We need the cover for a guide robot's hips, 40 a year, in gloss white. Heights are from the floor, depths from the robot's upright axis. It stands on a skirt at 600 mm, 372 mm wide, reaching 206 mm forward and 200 mm back. It ends at 975 mm against a waist ring 186 mm wide, 34 mm forward to 127 mm back. A touch computer, 362 x 598 x 20 mm, leans back 14 degrees in front of it, the middle of its glass 936 mm up and 116 mm forward. Its lower end should look as if it sits in the hips, and it is fitted by lowering it the last 10 mm along the glass. A bracket from the frame backs that end from inside. The frame carries all loads, and the shell is lowered over it.

At 40 a year and this size, a vacuum-formed ABS shell over one cheap tool makes sense. The shape suits it: from skirt to waist every wall leans inward by more than 4 degrees, so the shell lifts off the tool in one piece and needs no seam down its sides. The wall is 4 mm nominal, and the outside is painted.

The opening for the computer is routed afterwards, square to the glass. Its lower edge lies 2 mm under the computer. In the middle, though, I leave a ledge 182 mm wide that stands 7 mm up in front of the glass, so the computer seems to rest in the body. Lowering it by 10 mm clears that ledge. The opening is 300 mm wide at the bottom, where the computer cuts into the hips and the bracket comes through, and narrows to 142 mm, because higher up the shell falls back behind the computer. Its corners have 9 mm radii, so cracks don't start there.

The part in CadQuery (millimetres):

```python
"""Hip shell."""

import math
import cadquery as cq

TRUNK = [(208, 269.5, -269.5, 269.5, 96.5), (230, 268, -268, 268, 97), (300, 263, -263, 260, 100), (400, 249, -248, 245, 105),
         (500, 222, -228, 224, 107), (600, 186, -206, 200, 104), (650, 167, -197, 186, 97), (700, 150, -171, 172, 93),
         (800, 120, -113, 149, 84), (900, 100, -61, 134, 74), (1000, 91, -26, 125, 69)]
FORMED_WALL = 4
SEAM_GAP = 0.3
SECTION_PITCH = 22
HIP_Z = 600
WAIST_Z = 975
SCREEN_Y, SCREEN_Z, SCREEN_LEAN = -116, 936, 14
SCREEN_H = 598
LEDGE_H, LEDGE_TOP, LEDGE_FOOT = 7, 91, 101
WINDOW_GAP, WINDOW_HALF, WINDOW_H, WINDOW_R = 2, 150, 135, 9  # opening in the hip shell behind the computer


def eased(rows, at):
    """The sizes at one height, on smooth curves through the rows that never overshoot them."""
    rates = [[(v - u) / (b[0] - a[0]) for u, v in zip(a, b)] for a, b in zip(rows, rows[1:])]
    slopes = [rates[0], *([2 * p * q / (p + q) if p * q > 0 else 0 for p, q in zip(a, b)] for a, b in zip(rates, rates[1:])), rates[-1]]
    k = min(max(sum(row[0] <= at for row in rows) - 1, 0), len(rows) - 2)
    h = rows[k + 1][0] - rows[k][0]
    t = (at - rows[k][0]) / h
    return [(1 + 2 * t) * (1 - t) ** 2 * a + t * (1 - t) ** 2 * h * p + t * t * (3 - 2 * t) * b + t * t * (t - 1) * h * q
            for a, b, p, q in zip(rows[k], rows[k + 1], slopes[k], slopes[k + 1])][1:]


SCREEN = cq.Plane(
    origin=(0, SCREEN_Y, SCREEN_Z),
    xDir=(1, 0, 0),
    normal=(0, -math.cos(math.radians(SCREEN_LEAN)), math.sin(math.radians(SCREEN_LEAN))),
)


def section(rows, z, inset=0.0):
    """The outline at one height, drawn in by 'inset' square to the wall."""
    (half, front, back, r), above = eased(rows, z), eased(rows, z + 0.1)
    side, fore, aft = (inset * math.hypot(1, (v - u) / 0.1) for u, v in zip((half, front, back), above))
    outline = cq.Face.makePlane(back - aft - front - fore, 2 * (half - side))
    outline = outline.fillet2D(r - inset, outline.Vertices())
    return outline.moved(cq.Location(cq.Vector(0, (front + fore + back - aft) / 2, z))).outerWire()


def trunk(z0, z1, inset=0.0):
    steps = round((z1 - z0) / (SECTION_PITCH / 2))
    sections = [section(TRUNK, z0 + (z1 - z0) * k / steps, inset) for k in range(steps + 1)]
    return cq.Workplane(obj=cq.Solid.makeLoft(sections))


def trunk_room(z0, z1):
    """The inside of a formed shell, which runs on past both rims."""
    return trunk(z0 - 10, z1 + 10, FORMED_WALL)


def hip_window():
    """The opening in which the computer's lower end sits, behind a ledge; drawn on the glass."""
    sill = -SCREEN_H / 2 - WINDOW_GAP
    half = [(LEDGE_TOP, LEDGE_H - SCREEN_H / 2), (LEDGE_FOOT, sill), (WINDOW_HALF, sill), (WINDOW_HALF, sill + 35), (LEDGE_TOP - 20, sill + WINDOW_H)]
    outline = [*half, *((-x, y) for x, y in half[::-1]), half[0]]
    return cq.Sketch().polygon(outline).vertices().fillet(WINDOW_R)


window = cq.Workplane(SCREEN).workplane(offset=30).placeSketch(hip_window()).extrude(-95)

hip = (
    trunk(HIP_Z + SEAM_GAP, WAIST_Z - 0.15)
    .cut(trunk_room(HIP_Z, WAIST_Z))
    .cut(window)
)

result = hip
```
